The outlet of each stage of a vane vacuum pump is closed by a thin spring reed. This part limits how far the reed lifts. Sizes in mm, from the axis of the reed's screw and the flat on which the reed lies.

- Reed: stainless spring steel, 0.3 thick, 14 wide, from 7 behind the screw to 41 in front. It has a hole for an M4 screw.
- Outlet hole: 8 across, its centre at 34.
- The open reed should not throttle the gas, and must bend without a kink.
- It opens twice a turn at 1,400 rpm, or 47 times a second.
- An oil baffle stands 9 behind the screw, with its roof 25 above the flat.
- The reed and this part lie in mineral oil at up to 80 °C.
- Each pump has two stages: 60 pieces a year.

A reed that hits a straight stop bends sharply at its root and breaks there. This stop curves away instead, and the reed rolls up along it.

The curve starts 7 mm from the screw, with a radius of 161.5 mm on the reed's side. Lying against it, the reed is stressed to 190,000 x 0.3 / (2 x 161.5) = 176 MPa all along, which is modest for spring steel.

The same curve sets the lift. Over the hole's centre the open reed stands 2.3 mm off the flat. A hole of 8 mm needs a quarter of its diameter, 2 mm, before the gap round its edge equals its own area, so the reed doesn't throttle.

The arc of 12° ends at 40.6 mm and so backs the reed almost to its tip. The stop is 14 mm wide, like the reed. Its flat end has a hole of 4.5, through which the reed's own screw clamps both.

It is cut by laser from 1.5 mm steel sheet, rolled to the curve and tumbled.

CAD program (build123d, mm):

```python
"""Reed stop. The screw's axis is x = y = 0; z = 0 is the underside, which lies on the reed, 0.3 above the flat."""

from build123d import *

FORE = (0, -1, 0)
STAND = (Align.CENTER, Align.CENTER, Align.MIN)
CLEAR = {3: 3.4, 4: 4.5, 5: 5.5, 6: 6.6, 8: 9, 10: 11}
REED_W = 14
REED_STOP_T, REED_STOP_R, REED_STOP_ARC = 1.5, 160, 12  # the reed rolls up along this curve

with BuildPart() as stop:
    Box(REED_W, REED_W, REED_STOP_T, align=STAND)
    Hole(CLEAR[4] / 2)
    revolve(stop.faces().sort_by(Axis.X)[-1], Axis((REED_W / 2, 0, REED_STOP_R + REED_STOP_T), FORE), REED_STOP_ARC)

result = stop.part
```
